A servo measures its output angle with a potentiometer, and this small piece joins the two. Any slack here becomes steering error, so there must be none in either direction of turning.

Take the lower face as datum, z up. From below comes the potentiometer's steel shaft, 3 mm round with two flats 2 mm apart, over z 0 to 2. Around you is a socket in the steel output gear, 5.2 × 4.2 mm with R0.4 corners, 2.3 mm deep. The socket is left as moulded, so its size varies a little. You are pressed into it first, then pushed onto the shaft.

The torque is only the potentiometer's friction. Grease is present, −10 to 50 °C. We need 20,000 a year.

With almost no torque to carry, the job is to fill two fits completely. Acetal is springy, slides on easily and doesn't mind grease, and a part this small is moulded.

The body is 5 × 4 × 2 mm, 0.1 mm clear of the socket on each side, so a tight socket can't jam it. Six small ribs do the locating, two on each long side and one at each end. Over the ribs it measures 5.36 × 4.36 mm, 0.16 mm more than the socket each way, so they crush to whatever size the socket has. Their tops are tapered to start the press.

The hole copies the shaft 0.06 mm smaller: 2.94 mm round and 1.94 mm across flats. That leaves about 1 mm of wall all round, enough to grip the shaft without splitting.

CAD program (build123d, mm):

```python
"""Coupler."""

from build123d import *

LEAD_IN = 0.3
COUPLER_L, COUPLER_W, COUPLER_H, COUPLER_R, COUPLER_PLAY, COUPLER_PRESS = 5, 4, 2, 1, 0.2, 0.06
CRUSH_D, CRUSH_PITCH, CRUSH_PRESS = 0.8, 2.2, 0.16  # ribs that take the play out between coupler and gear; the press is over both sides
POT_SHAFT_D = 3
POT_FLATS = 2
UP = (Align.CENTER, Align.CENTER, Align.MIN)


def level(z):
    return Plane.XY.offset(z)


def pot_flats(z, grow=0):
    with BuildSketch(level(z)) as sketch:
        Circle((POT_SHAFT_D + grow) / 2)
        Rectangle(2 * POT_SHAFT_D, POT_FLATS + grow, mode=Mode.INTERSECT)
    return sketch.sketch


with BuildPart() as rib:
    Cylinder(CRUSH_D / 2, COUPLER_H - LEAD_IN, align=UP)
    chamfer(rib.edges().sort_by(Axis.Z)[-1], CRUSH_D / 3)
with BuildPart() as coupler:
    with BuildSketch():
        RectangleRounded(COUPLER_L, COUPLER_W, COUPLER_R)
    extrude(amount=COUPLER_H)
    chamfer(coupler.edges().group_by(Axis.Z)[-1], LEAD_IN)
    proud = COUPLER_PLAY + CRUSH_PRESS - CRUSH_D
    with GridLocations(CRUSH_PITCH, COUPLER_W + proud, 2, 2):
        add(rib.part)
    with GridLocations(COUPLER_L + proud, 0, 2, 1):
        add(rib.part)
    extrude(pot_flats(0, -COUPLER_PRESS), COUPLER_H, mode=Mode.SUBTRACT)

result = coupler.part
```
